Between a slide's carriage and its sensor arm goes a plate that lets the arm come off without opening the slide. Datum: centre of the plate's top face, x along the travel, y toward the arm's side.

The carriage, 69 × 73, lies flat on top. It offers M6 threads at (±28, ±30), reached through clearance holes, and 4 mm dowels at (28, 14) and (−28, −14), standing 5 out. Blocks back the carriage from above, except for a strip 21 wide along its middle and a gap of 11 across it.

The arm's end, 40 × 10, butts against the underside, centred on y 30. It has M5 threads at x ±14 and 4 mm dowels at x ±5, again standing 5 out.

A jammed lifter may push 2,800 N up at the centre. A knock of 100 N may hit the arm 118 below the plate, along y. Damp place, 50 a year.

The arm's screws have to pull upward from a face that the carriage covers. They are countersunk M5, set 0.1 under flush, so the arm goes on before the plate is bolted up.

The knock pries the arm about its edge, 5 from the screws: 100 × 118 / 5 = 2.4 kN, or 1.2 kN a screw. With a thickness of 10, about 7 mm of full plate remains under each countersink. It also lets the blind dowel holes, 5.5 deep, end inside the metal.

For the lifter I take the plate alone across the 21 mm strip: 2,800 × 21 / 4 = 14.7 N·m, or 13 MPa over a length of 69. Aluminium 6061 is ample.

The outline follows the carriage. Four plain holes pass the bolts from below, so four bolts free the arm, and the dowels bring it back to its place. Milled from plate in two set-ups, then anodised.

The model, in CadQuery:

```python
"""Adapter plate. z = 0 lies on the carriage plate."""

import math
import cadquery as cq

M5_CLEAR = 5.5
M6_CLEAR = 6.6
LEAD_IN = 0.3  # chamfer at the mouth of every dowel hole
DRILL_POINT = 140
REAM_STOCK, REAM_RUN_OUT = 0.2, 1
CSK_SINK = 0.1  # countersunk heads lie just under flush
DOWEL_D = 4
DOWEL_HOLE = 5.5
ARM_SCREW_HEAD_D = 11.2
CARRIAGE_L, CARRIAGE_W = 69, 73
BOLT_Y = 30  # the two rows of M6 bolts into the carriage
PLATE_DOWEL_X, PLATE_DOWEL_Y = 28, 14
ADAPTER_T, ADAPTER_BOLT_X = 10, 28
ARM_Y = 30
ARM_SCREW_X = 14
ARM_DOWEL_X = 5
SIDES = (-1, 1)
CORNER_HOLES = [(i * ADAPTER_BOLT_X, j * BOLT_Y) for i in SIDES for j in SIDES]
PLATE_DOWELS = [(i * PLATE_DOWEL_X, i * PLATE_DOWEL_Y) for i in SIDES]
ARM_SCREWS = [(i * ARM_SCREW_X, ARM_Y) for i in SIDES]
ARM_DOWELS = [(i * ARM_DOWEL_X, 0) for i in SIDES]


def point_length(d):
    return d / 2 / math.tan(math.radians(DRILL_POINT / 2))


def reamed(d, depth):
    """A blind hole with a lead-in that ends in the drill's point."""
    drill_d = d - REAM_STOCK
    drill_depth = depth + REAM_RUN_OUT
    return (
        cq.Workplane("XZ")
        .polyline(
            [
                (0, 0),
                (d / 2 + LEAD_IN, 0),
                (d / 2, -LEAD_IN),
                (d / 2, -depth),
                (drill_d / 2, -depth),
                (drill_d / 2, -drill_depth),
                (0, -drill_depth - point_length(drill_d)),
            ]
        )
        .close()
        .revolve(360, (0, 0, 0), (0, 1, 0))
        .val()
    )


dowel_hole = reamed(DOWEL_D, DOWEL_HOLE)

plate = (
    cq.Workplane("XY")
    .rect(CARRIAGE_L, CARRIAGE_W)
    .extrude(-ADAPTER_T)
    .pushPoints(CORNER_HOLES)
    .hole(M6_CLEAR)
    .pushPoints(ARM_SCREWS)
    .cskHole(M5_CLEAR, ARM_SCREW_HEAD_D + 2 * CSK_SINK, 90)
    .pushPoints(PLATE_DOWELS)
    .eachpoint(lambda loc: dowel_hole.moved(loc), useLocalCoordinates=True, combine="cut")
    .faces("<Z")
    .workplane(origin=(0, ARM_Y, -ADAPTER_T))
    .pushPoints(ARM_DOWELS)
    .eachpoint(lambda loc: dowel_hole.moved(loc), useLocalCoordinates=True, combine="cut")
)

result = plate
```
